- Top cover of a mower's control panel, in sun and rain. It frames the keys and guides the round stop cap.
- Datum: stop cap axis, top face of the circuit board; the mower's rear is +y; mm.
- Key switches 13 tall at (±35, −2) and (±16, 25), under a glued film 0.15 thick and 102 across. Lamps at (±7, −35.6) and (±21, −32.8), with 3 mm light pipes.
- Stop cap: 40 body, 44 flange whose top rests at z 9.3; it is pushed down 3.
- Board and a cup under the cap: 3.5 screws at (±28, 16) and (0, −30), seat z 4.5.
- Shell: 3.5 screws from below at (±36, −26) and (±26, 44), seat z −4.8. Foam gasket, 3 thick and 4 wide, on a floor at z 6.9; outer radius 61.6 in front, squared off behind at y 63.6 with corners of 31.6.
- Charge socket, M8, at (0, 45), under a soft flap 70 wide with studs at (±14, 49) and a 4 × 2 tail at (−14.5, 35.2).
- 4,000 a year.

The switch height sets the face: 13.2 mm above the board, so the film lies 0.2 mm over the keys. Each key has a 13 mm window, over which the film can flex.

ASA keeps its surface in sunlight, and a 2.2 mm wall is enough for a part held by four screws. The face is sunk 1 mm to protect the film's edge, and the rim slopes down outside it to shed water. A ring hangs from the face round the cap. Its bore of about 40.8 mm guides the cap, and its foot at 9.3 mm catches the cap's flange.

The foot of the wall ends 2 mm above the gasket's floor and so squeezes the foam by a third. Two raised cheeks at the rear flank a flat bed, 70.6 mm wide, for the flap. All bosses, windows and holes run straight up and down, so the mould needs no slides.

CAD program (CadQuery, mm):

```python
"""Keypad bezel. Z counts from the ground here: the circuit board's top face, the brief's zero, lies at z = 176.8."""

import math
import cadquery as cq

DECK_Z = 185
BEZEL_R, BEZEL_REAR, BEZEL_CORNER, BEZEL_WALL = 62, 64, 32, 2.2
BEZEL_FOOT, BEZEL_TOP = DECK_Z + 0.7, 191
MEMBRANE_R = 51
FACE_Z = 190
HOOD_TOP = 200.5
HOOD_SAG = 7
HOOD_SLOPE = 14
FLAP_HALF = 35
HOOD_ROWS = [(2, 191), (18, 196), (34, 199.5), (50, HOOD_TOP), (70, 199)]  # y, height on the middle line
STOP_D = 40
STOP_TRAVEL = 3
STOP_FOOT = 184.3
STOP_FLANGE_Z = 186.1
STOP_FLOOR = STOP_FOOT - STOP_TRAVEL
KEYS = [(-35, -2), (35, -2), (-16, 25), (16, 25)]
KEY_WINDOW = 13  # the membrane flexes over it under about 4 N
LAMPS = [(x, -37 + abs(x) / 5) for x in (-21, -7, 7, 21)]
PIPE_D = 3
KEYBOARD_SCREWS = [(-28, 16), (28, 16), (0, -30)]
BEZEL_SCREWS = [(-36, -26), (36, -26), (-26, 44), (26, 44)]
WELL_FLOOR = 172
JACK_AT = (0, 45)
FLAP_STUDS = [(-14, 49), (14, 49)]
TETHER_AT = (-14.5, 35.2)
TETHER_W = 4
TETHER_T = 2
PILOT = 2.8
BOSS_D = 7.4


def tan(degrees):
    return math.tan(math.radians(degrees))


def rod(d, z0, z1, draft, at=(0, 0)):
    """A round pin along Z, d across at z0, that narrows towards z1 by its draft."""
    length = abs(z1 - z0)
    return cq.Solid.makeCone(
        d / 2, d / 2 - length * tan(draft), length, cq.Vector(*at, z0), cq.Vector(0, 0, 1 if z1 > z0 else -1)
    )


def keypad_outline(inset, z):
    """Round in front, squared off behind for the hood."""
    r, rear, corner = BEZEL_R - inset, BEZEL_REAR - inset, BEZEL_CORNER - inset
    return (
        cq.Workplane("XY", origin=(0, 0, z))
        .moveTo(r, 0)
        .lineTo(r, rear - corner)
        .tangentArcPoint((r - corner, rear), relative=False)
        .lineTo(corner - r, rear)
        .tangentArcPoint((-r, rear - corner), relative=False)
        .lineTo(-r, 0)
        .threePointArc((0, -r), (r, 0))
        .close()
    )


def hood_body(inset):
    """The hood behind the keys: it rises out of the plinth and arches across."""
    arches = []
    for y, z in HOOD_ROWS:
        top, side = z - inset, z - inset - HOOD_SAG
        arches.append(
            cq.Workplane("XZ", origin=(0, y, 0))
            .moveTo(-70, side)
            .threePointArc((0, top), (70, side))
            .lineTo(70, 165)
            .lineTo(-70, 165)
            .close()
            .val()
        )
    foot = BEZEL_FOOT - 5
    hood = (
        keypad_outline(inset - 0.6, foot)
        .extrude(205 - foot, taper=HOOD_SLOPE)
        .intersect(cq.Workplane(obj=cq.Solid.makeLoft(arches)))
    )
    if inset < 1:
        # all round the top, except along the front
        hood = hood.faces(">Z").edges("not <Y").fillet(2.5)
    return hood


def bezel_body(inset):
    """The conical plinth, with the hood's cheeks, the face sunk for the membrane and the bed of the flap."""
    rows = [
        (inset, BEZEL_FOOT - 6),
        (inset + 0.3, BEZEL_FOOT + 1.4 - inset / 2),
        (BEZEL_R - MEMBRANE_R - 2.5 + inset / 2, BEZEL_TOP - inset),
    ]
    r, floor = MEMBRANE_R + 0.3 + inset / 2, FACE_Z - inset
    half = FLAP_HALF + 0.3 + inset
    half_top = half + (204 - floor) * tan(2)
    flap_bed = (
        cq.Workplane("XZ")
        .polyline([(-half, floor), (half, floor), (half_top, 204), (-half_top, 204)])
        .close()
        .extrude(-80)
    )
    plinth = cq.Solid.makeLoft([keypad_outline(less, z).val() for less, z in rows], True)
    return (
        cq.Workplane(obj=plinth)
        .union(hood_body(inset))
        .cut(rod(2 * r, floor, 204, -20))
        .cut(flap_bed)
    )


def bezel_holes():
    low, high = FACE_Z - BEZEL_WALL - 0.5, FACE_Z + 0.5
    return (
        cq.Workplane("XY", origin=(0, 0, low))
        .pushPoints(KEYS)
        .circle(KEY_WINDOW / 2)
        .pushPoints(LAMPS)
        .circle((PIPE_D + 0.1) / 2)
        .pushPoints([JACK_AT])
        .circle(8.2 / 2)
        .pushPoints(FLAP_STUDS)
        .circle(3 / 2)
        .pushPoints([TETHER_AT])
        .rect(TETHER_W + 0.6, TETHER_T + 0.6)
        .extrude(high - low)
    )


def make_keypad_bezel():
    under, guide = FACE_Z - BEZEL_WALL, STOP_D / 2 + 0.3
    below = cq.Workplane("XY", origin=(0, 0, 170)).box(160, 160, BEZEL_FOOT - 170, centered=(True, True, False))
    bezel = bezel_body(0).cut(bezel_body(BEZEL_WALL)).cut(below)
    bezel = bezel.union(rod(2 * guide + 4, under + 0.5, STOP_FLANGE_Z, 1))
    for at in BEZEL_SCREWS:
        bezel = bezel.union(rod(BOSS_D, under + 0.5, WELL_FLOOR, 0.7, at))
    for at in KEYBOARD_SCREWS:
        bezel = bezel.union(rod(BOSS_D, under + 0.5, STOP_FLOOR, 0.7, at))
    bezel = bezel.cut(rod(2 * guide + 0.2, STOP_FLANGE_Z, FACE_Z + 1, 0.7))
    for at in BEZEL_SCREWS:
        bezel = bezel.cut(rod(PILOT, WELL_FLOOR, under, 0.6, at))
    for at in KEYBOARD_SCREWS:
        bezel = bezel.cut(rod(PILOT, STOP_FLOOR, under + 1, 0.6, at))
    return bezel.cut(bezel_holes())


result = make_keypad_bezel()
```
